The tail of our toy car has six upright lamp openings, three on each side, and they need red windows. Lamps on a board inside shine through them.

Datum is the car's centre plane and the floor. At their top, the openings are centred at 11, 16 and 21 mm to each side. Each runs from 36 to 44 mm height, is 3.2 mm wide and leans slightly: its foot sits 0.6 mm further out than its top.

The white ABS tail panel is 1.4 mm thick. It is almost flat, and curves forward by about 0.8 mm between the centre and 23 mm out. The openings are cut straight fore and aft.

The windows must not be pushed in or pulled out by a child, and no piece may come loose in a drop. They go in from inside, before the body is mounted. Quantity: 200,000 cars a year.

Six separate windows would be six small parts to place and six that could come loose. One strip behind the panel does the job, 49.2 mm long and 10.8 mm high, with a plug for each opening.

The strip follows the panel's inner curve with a gap of 0.08 mm for solvent cement. It is larger than the openings, so a finger cannot pull it out, and the long overlap between them gives the cement its area.

The plugs stand 0.7 mm proud. They locate the strip and stay about 0.8 mm below the outer surface, out of reach of scratches. They have 0.1 mm of gap all round.

The material is clear red polystyrene: it passes the light and bonds to ABS with solvent. It is brittle, so the panel in front takes the knocks. At 1.2 mm thick it moulds easily. It draws fore and aft, as the openings do, with the gate on the hidden lower edge.

The part in CadQuery (millimetres):

```python
"""Tail lens."""

import math
import cadquery as cq

WALL = 1.4
REAR_ROWS = [
    (12, 0, (40.8, 6), (40.5, 14), (39.6, 16), (39.3, 27), (39, 39), (38.3, 45), (37, 49.3), (35.2, 53), (32.5, 58), (29.3, 62.3), (25, 65.1), (17, 66.2), (5, 66.8)),
    (27, 0, (40.8, 6), (40.5, 14), (39.7, 16), (39.4, 27), (39.1, 39), (38.6, 45.5), (37.3, 50.3), (35, 53.8), (32.3, 58.2), (29, 62.2), (24.6, 64.9), (17, 66), (5, 66.6)),
    (42, 0, (40.9, 6), (40.6, 14), (40.2, 16), (39.9, 27), (39.6, 39), (39.1, 46), (37.4, 51.4), (33.6, 54.6), (31, 58), (27.8, 61.2), (23.4, 63.1), (16, 63.3), (5, 63.4)),
    (56, 0, (40.9, 6), (40.6, 14), (40.3, 16), (40, 27), (39.7, 39), (39.1, 46.5), (36.8, 52), (32.2, 54.8), (29.6, 57), (26.6, 59), (22.6, 60.1), (15.5, 60.3), (5, 60.4)),
    (69, 0, (40.9, 6), (40.7, 20), (40.1, 24), (39.8, 31), (39.4, 39), (38.6, 46.5), (36, 51.6), (31, 53.8), (28.4, 54.8), (25.4, 55.8), (21.6, 56.4), (15, 56.7), (5, 56.8)),
    (71, 16, (41.6, 6), (41.2, 23), (40, 26.5), (39.7, 32), (39.3, 39), (38.4, 45.6), (35.8, 50.4), (31, 52), (28.2, 52.6), (25, 53.2), (21, 53.8), (14.5, 54.7), (5, 55.7)),
    (71, 31, (42, 6), (41.5, 23), (39.8, 26.5), (39.5, 32), (39.1, 39), (38.1, 45.2), (35.6, 49.6), (31, 50.7), (28, 51), (24.6, 51.4), (20.6, 52), (14, 53.2), (5, 55.3)),
    (71, 45, (35, 6), (34.6, 23), (33.1, 26.5), (32.9, 32), (32.6, 39), (32.1, 45), (30.9, 49), (27.6, 50.2), (25, 50.4), (22, 50.7), (18.5, 51.2), (13, 52.6), (5, 55)),
    (71, 60, (29.4, 6), (29, 23), (27.6, 26.5), (27.4, 32), (27.1, 39), (26.8, 45), (26, 48.8), (23.4, 50), (21.2, 50.2), (18.8, 50.5), (16, 51), (11.5, 52.3), (5, 54.8)),
    (71, 75, (26.8, 6), (26.4, 23), (25.1, 26.5), (24.9, 32), (24.6, 39), (24.3, 45), (23.6, 48.8), (21.2, 50), (19.3, 50.2), (17.2, 50.5), (14.8, 51), (11, 52.2), (5, 54.6)),
    (71, 90, (26, 6), (25.6, 23), (24.3, 26.5), (24.1, 32), (23.8, 39), (23.5, 45), (22.9, 48.8), (20.6, 50), (18.8, 50.2), (16.8, 50.5), (14.5, 51), (10.8, 52.2), (5, 54.6)),
]
REAR_CREASES = (1, 2, 7)
TAIL_LAMPS, TAIL_LAMP_Z = (11, 16, 21), (36, 44)


def smooth(rows, step):
    """Rows at even steps of their first number, on curves that pass through the given ones and never overshoot them."""
    gaps = [b[0] - a[0] for a, b in zip(rows, rows[1:])]
    rates = [[(v - u) / h for u, v in zip(a, b)] for a, b, h in zip(rows, rows[1:], gaps)]
    slopes = [rates[0], *([2 * p * q / (p + q) if p * q > 0 else 0 for p, q in zip(a, b)] for a, b in zip(rates, rates[1:])), rates[-1]]
    out, count = [], round(sum(gaps) / step)
    for i in range(count + 1):
        s, k = i * sum(gaps) / count, 0
        while k < len(gaps) - 1 and s > gaps[k]:
            s, k = s - gaps[k], k + 1
        t, h = s / gaps[k], gaps[k]
        out.append([(1 + 2 * t) * (1 - t) ** 2 * a + t * (1 - t) ** 2 * h * p + t * t * (3 - 2 * t) * b + t * t * (t - 1) * h * q for a, b, p, q in zip(rows[k], rows[k + 1], slopes[k], slopes[k + 1])])
    return out


def rear_skin(depth, step=6.5):
    """The solid that lies `depth` under the rear skin, which runs round the end of the car and back along the other side."""
    rows = REAR_ROWS + [(r[0], 2 * REAR_ROWS[-1][1] - r[1], *r[2:]) for r in REAR_ROWS[-2::-1]]
    run, table = 0, []
    for before, r in zip([rows[0], *rows], rows):
        run += abs(r[0] - before[0]) + 35 * math.radians(abs(r[1] - before[1]))
        table.append([run, r[0], r[1], *(v for p in r[2:] for v in p)])
    ends = [0, *REAR_CREASES, len(rows[0]) - 3]
    counts = [1 if b - a == 1 else b - a + 2 for a, b in zip(ends, ends[1:])]
    marks = [sum(counts[:k]) for k in range(len(counts) + 1)]

    planes, net = [], []
    for r in smooth(table, step):
        out = cq.Vector(math.cos(math.radians(r[2])), math.sin(math.radians(r[2])), 0)
        plane = cq.Plane(origin=(0, r[1], 0), xDir=out, normal=out.cross(cq.Vector(0, 0, 1)))
        given = [plane.toWorldCoords(p) for p in zip(r[3::2], r[4::2])]
        curves = [cq.Edge.makeSpline(given[a:b + 1]) for a, b in zip(ends, ends[1:])]
        planes.append(plane)
        net.append([given[0], *(curve.positionAt((k + 1) / n) for curve, n in zip(curves, counts) for k in range(n))])

    wires = []
    for i, (plane, points) in enumerate(zip(planes, net)):
        sunk = []
        for j, p in enumerate(points):
            way = (points[min(j + 1, len(points) - 1)] - points[max(j - 1, 0)]).normalized()
            inward = plane.zDir.cross(way)
            normal = way.cross(net[min(i + 1, len(net) - 1)][j] - net[max(i - 1, 0)][j]).normalized()
            sunk.append(p + inward * (depth / max(abs(normal.dot(inward)), 0.7)))
        first, last = plane.toLocalCoords(sunk[0]), plane.toLocalCoords(sunk[-1])
        low = min(first.y, last.y) - 4 - depth
        inner = last.x - 1 - depth / 4
        corners = [(inner, last.y), (inner, low), (first.x, low)]
        corners = [sunk[-1], *(plane.toWorldCoords(c) for c in corners), sunk[0]]
        edges = [
            cq.Edge.makeSpline(sunk[a:b + 1], parameters=[float(k) for k in range(b - a + 1)])
            if b - a > 1
            else cq.Edge.makeLine(sunk[a], sunk[b])
            for a, b in zip(marks, marks[1:])
        ]
        edges += [cq.Edge.makeLine(a, b) for a, b in zip(corners, corners[1:])]
        wires.append(cq.Wire.assembleEdges(edges))
    return cq.Workplane(obj=cq.Solid.makeLoft(wires))


LENS_GAP, LENS_T, PLUG = WALL + 0.08, 1.2, 0.7  # lenses and glazing lie behind the shells; a plug locates a lens in its opening

z0, z1 = TAIL_LAMP_Z

block = (
    cq.Workplane("XZ", origin=(0, 84, (z0 + z1) / 2))
    .rect(2 * 24.6, z1 - z0 + 2 * 1.4)
    .extrude(-26)
    .edges("|Y")
    .fillet(1)
)
lens = rear_skin(LENS_GAP).intersect(block)

plug_skin = rear_skin(LENS_GAP - PLUG)
for x in TAIL_LAMPS:
    way = (
        cq.Workplane("XZ", origin=(0, 88, 0))
        .polyline([(x - 1, z0), (x + 2.2, z0), (x + 1.6, z1), (x - 1.6, z1)])
        .close()
        .offset2D(-0.1, "intersection")
        .extrude(-22)
    )
    for side in (way, way.mirror("YZ")):
        lens = lens.union(side.intersect(plug_skin))

result = lens.cut(rear_skin(LENS_GAP + LENS_T))
```
